The controller of a stabilised camera mount sits on a plate under an aircraft's belly and needs a cover. Datum: the plate's top and centre, x and y along the board's sides.

1. Board: 32 x 40 x 1 mm, underside at z = 3 on loose spacers. Four 2.2 mm tapping screws at ±13, ±17 come up through plate, spacers and board, reach z = 11, and must hold board and cover together.
2. Plugs on the board's top need openings 3.6 high. On the +y side: 4.8 wide at x = -7 and 8 wide at x = 0.6. On the -y side: 7.5 wide at x = -4.
3. A 2.6 mm supply lead enters on the +y side at x = 8, z = 7.5.
4. A pilot lamp must show on the -x side at y = -6, z = 7.
5. Rubber balls of 19 mm stand at ±30, ±29. The belly is 29 mm up.
6. Dust, dry weather; 2,500 a year.

One set of screws has to hold everything, so four bosses hang from the cover's roof and end on the board's top at z = 4. Tightening a screw clamps plate, spacer, board and boss in one stack. If the rim also ended on the plate, at z = 0, and board, spacer and boss were each 0.1 mm short, the rim would land first and leave the board 0.3 mm loose. So the rim ends at z = 0.5, and the bosses bear even then, with 0.2 mm to spare under the rim. The slot that this leaves round the foot lets in some fine dust, as the hole round the supply lead does. The screws reach z = 11 and so stand 7 mm deep in the bosses; less the point, about 5 mm of that is full thread.

The box is about 36 x 44 x 13.5 mm outside with 1.5 mm walls. That leaves about 0.5 mm round the board and about 5 mm to the rubber balls at the corners.

It is injection moulded in PC-ABS, open below. The plug windows begin at the board's top and lie across the mould's opening, so a slide on each side forms them. The 3 mm hole for the supply lead and the 1.5 mm hole for the pilot lamp are drilled in a jig instead. Walls and bosses taper for release.

The model, in CadQuery:

```python
"""Gimbal box."""

import math
import cadquery as cq

SIDES = (-1, 1)  # toward minus and plus, along x or y
DRAFT = 1
PILOT = 1.7
BOSS_D = 4.6
BOX, BOX_WALL, BOX_SCREWS, BOX_SPACER = (36, 44, 14), 1.5, (26, 34), 3
BOX_RIM = 0.5  # the rim ends so far above the plate, so that the bosses bear first
GIMBAL_BOARD, BOX_PORTS = (32, 40, 1), [(-7, 1, 4.8, 3.6), (0.6, 1, 8, 3.6), (-4, -1, 7.5, 3.6)]  # ports: x, side, width, height
BOX_LEAD = (8, 7.5, 3)
BOX_PINHOLE = (-6, 7, 1.5)


def tan(degrees):
    return math.tan(math.radians(degrees))


def grid(size, x=0):
    return [(x + a * size[0] / 2, b * size[1] / 2) for a in SIDES for b in SIDES]


def pegs(points, d, start, end, draft=DRAFT * 0.6):
    """Moulded bosses or cored holes along z, d across at start and widening toward end."""
    height = abs(end - start)
    direction = cq.Vector(0, 0, 1 if end > start else -1)
    peg = cq.Solid.makeCone(d / 2, d / 2 + height * tan(draft), height, cq.Vector(0, 0, start), direction)
    return cq.Workplane("XY").pushPoints(points).eachpoint(lambda place: peg.moved(place))


def pad(length, width, start, end, radius=0, draft=DRAFT * 0.6):
    """A moulded rib, pad or pocket along z, with these sizes at start and widening toward end."""
    rims = []
    for z, grow in ((start, 0), (end, abs(end - start) * tan(draft))):
        rim = cq.Sketch().rect(length + 2 * grow, width + 2 * grow)
        if radius:
            rim = rim.vertices().fillet(radius + grow).reset()
        rims.append(rim.moved(cq.Location(cq.Vector(0, 0, z))))
    return cq.Workplane("XY").placeSketch(*rims).loft(ruled=True)


def box_port(x, side, width, height):
    """A window for a plug, from inside the box outward."""
    return (
        pad(width, height, BOX[1] / 2 - BOX_WALL - 0.3, BOX[1] / 2 + 1, draft=DRAFT)
        .rotate((0, 0, 0), (1, 0, 0), -side * 90)
        .translate((x, 0, BOX_SPACER + GIMBAL_BOARD[2] + height / 2))
    )


def box_room():
    return pad(BOX[0] - 2 * BOX_WALL - 0.2, BOX[1] - 2 * BOX_WALL - 0.2, BOX[2] - BOX_WALL, 0, radius=0.6)


def box_holes():
    """The lead hole and the pinhole, each from outside the box inward."""
    (x, z, lead), (y, up, pinhole) = BOX_LEAD, BOX_PINHOLE
    depth = 1 + BOX_WALL + 0.4
    return [
        cq.Workplane("XZ", origin=(x, BOX[1] / 2 + 1, z)).circle(lead / 2).extrude(depth),
        cq.Workplane("YZ", origin=(-BOX[0] / 2 - 1, y, up)).circle(pinhole / 2).extrude(depth),
    ]


drilled = True

box = (
    pad(BOX[0] - 0.2, BOX[1] - 0.2, BOX[2], BOX_RIM, radius=2)
    .faces(">Z")
    .edges()
    .fillet(1)
    .cut(box_room())
    .union(pegs(grid(BOX_SCREWS), BOSS_D, BOX_SPACER + GIMBAL_BOARD[2], BOX[2] - 1, draft=DRAFT))
    .cut(pegs(grid(BOX_SCREWS), PILOT - 0.15, BOX[2] - BOX_WALL, 0, draft=0.8))
)
for port in BOX_PORTS:
    box = box.cut(box_port(*port))
if drilled:
    for hole in box_holes():
        box = box.cut(hole)

result = box
```
